- Bearing between a boat seat's fixed post and the casting that turns on it. Heights are from the post's shoulder.
- Post: flat shoulder from 31 to 35.2 mm radius. Below it the radius is 36.2 mm, widening by 0.5 degrees. A 62 mm stub goes on upward.
- Casting: rests at +2.5 mm. Its bore has a radius of 38.2 mm at the shoulder, widening by 1 degree down to its foot at -63.2 mm. The foot is 44.3 mm in radius, with a pad 42 mm wide out to 56.2 mm.
- The pad's pocket is open below. It holds a brake shoe, 20 mm wide and 13 high, centred at -52 mm, which must reach the post, and a 13 mm square nut. Neither may drop out.
- Two drain holes lie in the pad, 49 mm out along its middle line and 10.7 mm either side of it.
- 1,785 N down, and tilting. Sun, salt, no grease.

Acetal runs dry on anodised aluminium and takes no harm from salt; a UV-stabilised grade stands the sun. One moulding serves as journal, thrust washer and lid.

The weight rests on a 2.5 mm lip between post and casting. The shoulder offers π x (35.2² - 31.8²), about 710 mm², less some 75 mm² at the shoe's gap, so 1,785 N gives 2.8 MPa. Below the lip a sleeve of 1.8 to 2.4 mm fills the gap, with 0.35 mm of play on the post's diameter. Its tapers follow both neighbours and serve as draft.

A 20.6 mm wide gap in the sleeve lets the shoe through to the post. It runs out at the top, so the sleeve can also spread and bed in the bore.

At the foot, a ring 94 mm across caps the casting. Its lug closes the pad's pocket and makes the cup turn with the casting. Two ribs on the lug hold up shoe and nut, and two holes let the water out.

CAD program (CadQuery, mm):

```python
"""Swivel cup. A sleeve with a thrust lip. Its ring caps the hub's foot, and the lug keys it and shuts the pocket of shoe and nut.
Here z is from the top of the ring, so the post's shoulder lies at z = 59."""

from math import radians, sqrt, tan
import cadquery as cq

MOULD_DRAFT = 0.6
TUBE_TOP = 243
FLANGE_H = 6
HEAD_D = 73.5
HEAD_L = 99
HEAD_Z = TUBE_TOP + FLANGE_H
STUB_D = 62
SEAT_TAPER = 0.5
HUB_Z, HUB_R, HUB_BORE = 289, 44.3, 39.2
RING_R, RING_H, PAD_R, PAD_W, CUP_WALL, CUP_PLAY = 47, 7, 56.5, 42, 2.5, 0.35
POST_TOP = HEAD_Z + HEAD_L - HUB_Z
LIP_R = STUB_D / 2 + 0.8
DRAIN_D = 3.4
DRAIN_R = 49
DRAIN_Y = 10.7
SHOE_W = 20
SHOE_H = 13
NUT_W = 13
NUT_SEAT = 51.2
KNOB_Z = 7
SILL_Z = KNOB_Z - SHOE_H / 2 - 0.5


def lean(height, angle=MOULD_DRAFT):
    return height * tan(radians(angle))


SEAT_Z = HUB_Z - RING_H - HEAD_Z


def seat_r(z):
    """The swivel seat's radius at z on the post head; its taper follows the cup's draft."""
    return HEAD_D / 2 - lean(z - SEAT_Z, SEAT_TAPER)


def pad_plan(radius, width, ring):
    """The cup's lug with the ring that it leaves."""
    half = width / 2
    root, corner = sqrt(ring**2 - half**2), sqrt(radius**2 - half**2)
    wire = (
        cq.Workplane("XY")
        .moveTo(root, -half)
        .lineTo(corner, -half)
        .threePointArc((radius, 0), (corner, half))
        .lineTo(root, half)
        .threePointArc((-ring, 0), (root, -half))
        .wire()
        .val()
    )
    return cq.Sketch().face(wire).vertices(">X").fillet(5).reset().vertices("<X").fillet(1.5).reset()


def bore_r(z):
    return HUB_BORE - lean(z, 1)


def cup_bore():
    low, high = (seat_r(z + HUB_Z - HEAD_Z) + CUP_PLAY / 2 for z in (-RING_H, POST_TOP))
    return (
        cq.Workplane("XZ")
        .polyline([
            (0, -RING_H),
            (low, -RING_H),
            (high, POST_TOP),
            (LIP_R, POST_TOP),
            (LIP_R - 0.1, POST_TOP + CUP_WALL),
            (0, POST_TOP + CUP_WALL),
        ])
        .close()
        .revolve(360, (0, 0, 0), (0, 1, 0))
        .edges(cq.selectors.RadiusNthSelector(-2))  # the seat's top corner
        .fillet(0.6)
    )


top, floor, gap = POST_TOP + CUP_WALL, CUP_WALL - RING_H, SHOE_W / 2 + 0.3

cup = (
    cq.Workplane("XY", origin=(0, 0, -RING_H))
    .placeSketch(pad_plan(PAD_R + 3, PAD_W + 6, RING_R))
    .extrude(RING_H, taper=1)
    .faces(">Z")
    .edges()
    .fillet(1)
)
pocket = (
    cq.Workplane("XY", origin=(0, 0, floor))
    .placeSketch(pad_plan(PAD_R, PAD_W + 0.6, HUB_R + 0.2))
    .extrude(-floor, taper=-1)
)
sleeve = (
    cq.Workplane("XZ")
    .polyline([(0, floor), (bore_r(floor) - 0.02, floor), (bore_r(top) - 0.02, top), (0, top)])
    .close()
    .revolve(360, (0, 0, 0), (0, 1, 0))
    .faces(">Z")
    .edges()
    .fillet(1.2)
)

# ribs under shoe and nut
rib_l = NUT_SEAT - HUB_BORE + 1
ribs = (
    cq.Workplane("XY", origin=(NUT_SEAT - 0.5 - rib_l / 2, 0, floor))
    .pushPoints([(0, -(NUT_W - 4) / 2), (0, (NUT_W - 4) / 2)])
    .rect(rib_l, 1.8)
    .extrude(SILL_Z - floor, taper=1)
)

# gap for the shoe
shoe_gap = (
    cq.Workplane("YZ")
    .polyline([(gap, SILL_Z), (gap + lean(top), top), (-gap - lean(top), top), (-gap, SILL_Z)])
    .close()
    .extrude(PAD_R)
)
drains = (
    cq.Workplane("XY")
    .pushPoints([(DRAIN_R, DRAIN_Y), (DRAIN_R, -DRAIN_Y)])
    .circle(DRAIN_D / 2 + 0.2)
    .extrude(2 * RING_H, both=True)
)

result = cup.cut(pocket).union(sleeve).union(ribs).cut(cup_bore()).cut(shoe_gap).cut(drains)
```
